Four round bolts slide out of the lock side of a safe door. They pass through 31 mm holes in the 4 mm rim of a bolt case, and each needs a second bearing further in to stay square.

Measure from the door's middle and from the rear face of its 12 mm plate. The bolts are 30 in diameter, with axes 29.5 behind the plate, at heights ±46.5 and ±139.5. The rim occupies 129 to 133 from the middle. The moving strap that carries the bolts comes out to 111. The case's end walls are at heights ±197, and a lining closes it 53.5 behind the plate.

When the door is pried with 5 kN at a bolt's tip, the bolt levers over the rim and presses this bearing toward the door plate with about 9 kN. 2,000 a year, greased.

One strip can hold all four bearings, and the laser then sets their pitch. Four separate guides would each have to be aligned in the welding jig.

It is 4 mm S235, 330 x 52, standing on edge and welded to the door plate. I place it 113 to 117 from the middle: 2 clear of the strap, and as far from the rim as that allows. The bearings are then 16 apart, centre to centre.

The 31 mm holes give the bolts 1 mm of play. Prying presses the bolt toward the door plate, so the strong side of each hole must be there: 14 mm of steel stands between hole and plate, against 7 behind. At 9 kN the bearing pressure is 9000 / (30 x 4) = 75 MPa.

The strip ends 1.5 short of the lining and 10 past the outer holes.

CAD program (CadQuery, mm):

```python
"""Bolt guide, drawn flat about its own middle.

x runs back from the door plate, whose rear face is at x = -26; y is the height from the door's middle.
BOLT_Y is measured from the front face of the door plate.
"""

import cadquery as cq

DOOR_T = 12
CASE_T = 4
BOLT_Y = 41.5
BOLT_PITCH = 93
BOLT_HOLE = 31
SIDE_BOLTS = [(k - 1.5) * BOLT_PITCH for k in range(4)]
GUIDE_W = 52
GUIDE_H = 330
GUIDE_HOLE = BOLT_Y - DOOR_T - GUIDE_W / 2

result = (
    cq.Workplane("XY")
    .rect(GUIDE_W, GUIDE_H)
    .pushPoints([(GUIDE_HOLE, z) for z in SIDE_BOLTS])
    .circle(BOLT_HOLE / 2)
    .extrude(CASE_T)
)
```
